- Reagent container that slides into a laboratory machine, which draws its liquid out and returns it.
- Datum: shelf surface, middle of the front face.
- Neighbours stand at a 92 pitch. At each end of a row a flat side wall takes the place of neighbour and rod, 46 from the bottle's middle. Guide rods, 6 in diameter, lie on the shelf at x = ±46.
- Rear: a coupling with a 28 mm flange is welded on, axis 145 high, seat 372 behind the front. Its 8 mm dip tube goes in through the same opening and ends 4 above the inside floor.
- Top: a screw cap, thread 46 x 3, sealing on a rim 190 high, 40 behind the front.
- Must deliver 3.8 L between the tube's mouth and height 142.
- Free height 210; 15 mm free in front.
- Pulled and pushed by hand with up to 50 N. Vented, so no pressure.
- Formalin, ethanol or xylene, below 45 °C. 3,200 a year.

At 3,200 a year a blow mould pays, and HDPE suits formalin and ethanol. Xylene swells plain HDPE and seeps through it, the more so toward 45 °C, so each bottle must be fluorinated once its coupling is welded on. The body is 89 wide, 170 high and 364 long with a 3 mm wall. The usable layer is 83 x 135 x 358 mm, less the finger hollows: about 3.86 L, above the 3.8 L needed.

Only 3 mm remains between neighbours, so fingers can't get round the sides. Both flanks have a hollow 18 deep, running 55 back from the front face. Two facing hollows leave 39 mm for fingers, and the hand grips 53 mm. The ends of a row set the depth: the side wall is 1.5 mm away, and a gloved finger needs about 18 mm. Hollows 13 deep would leave only 14.5 mm there; 18 deep, they leave 19.5 mm. The hollows flare outward, so they release from mould halves that part sideways.

The lower edges are rounded to R11. That lets the plastic flow into the corners and clears the guide rods by 0.8 mm. The bottle is blown through the 28 mm rear spout, and the filler neck on the same parting plane is trimmed open. The spout's 22 mm bore passes the dip tube.

The model, in build123d:

```python
"""Bottle."""

from build123d import *

BOTTLE_W = 89
BOTTLE_H = 170
SHOULDER = 16
BOTTLE_R = 10
BOTTLE_L, BOTTLE_WALL = 364, 3  # 3.86 L between dip tube and plug
GRIP_Z, GRIP_DEEP, GRIP_L, GRIP_R = (62, 130), 18, 55, 4  # room for a gloved finger beside the side wall
NECK_D = 46
NECK_H = 20
NECK_Y = 40
Z_PLUG, SPOUT_D, SPOUT_L = 145, 28, 8
UP = (Align.CENTER, Align.CENTER, Align.MIN)
CUT = Mode.SUBTRACT
PY = (0, 1, 0)
NY = (0, -1, 0)
PZ = (0, 0, 1)
SIDES = (-1, 1)


def at(x, y, z, way=PZ):
    return Plane((x, y, z), z_dir=way).location


CAP, SPOUT = Pos(0, NECK_Y, BOTTLE_H + NECK_H), at(0, BOTTLE_L + SPOUT_L, Z_PLUG, PY)


def rod(d, z0, z1, place=Pos(), mode=Mode.ADD):
    with Locations(place * Pos(0, 0, z0)):
        Cylinder(d / 2, z1 - z0, align=UP, mode=mode)


def grip(s, inset):
    """The hollow for the fingers, on side s of a bottle."""
    floor, low, high = BOTTLE_W / 2 - GRIP_DEEP - inset, GRIP_Z[0] - 0.6 * inset, GRIP_Z[1] + 0.6 * inset
    with BuildPart() as hollow:
        with BuildSketch(Plane.XZ.offset(5)) as section:
            Polygon(*[(s * x, z) for x, z in ((floor, low + 5), (floor + 30, low - 10), (floor + 30, high + 10), (floor, high - 5))], align=None)
            fillet(section.vertices(), GRIP_R + 1 + inset)
        extrude(amount=-5 - GRIP_L - inset, dir=NY)
        fillet(hollow.faces().sort_by(Axis.Y)[-1].edges(), GRIP_R + inset)
    return hollow.part


def bottle_body(inset):
    """The outside of the bottle, or its inside."""
    half, top = BOTTLE_W / 2 - inset, BOTTLE_H - inset
    slope = SHOULDER - 0.6 * inset
    with BuildPart() as body:
        with BuildSketch(Plane.XZ.offset(-inset)) as section:
            Polygon((-half, inset), (half, inset), (half, top - slope), (half - slope, top), (slope - half, top), (-half, top - slope), align=None)
            fillet(section.vertices(), BOTTLE_R + 1 - inset)
        extrude(amount=2 * inset - BOTTLE_L)
        fillet(body.faces().filter_by(Axis.Y).edges(), BOTTLE_R - inset)
        add([grip(s, inset) for s in SIDES], mode=CUT)
        fillet(body.edges(Select.NEW), GRIP_R - inset / 2)
        rod(NECK_D - 2 * inset, -NECK_H - 8, 0, CAP)
        rod(SPOUT_D - 2 * inset, -SPOUT_L - 8, 0, SPOUT)
        if inset:  # the wall flows round the roots of both necks
            fillet([e for e in body.edges().filter_by(GeomType.CIRCLE) if e.is_closed and e.center().Z < BOTTLE_H and e.center().Y < BOTTLE_L], inset)
    return body.part


with BuildPart() as bottle:
    add(bottle_body(0))
    add(bottle_body(BOTTLE_WALL), mode=CUT)

result = bottle.part
```
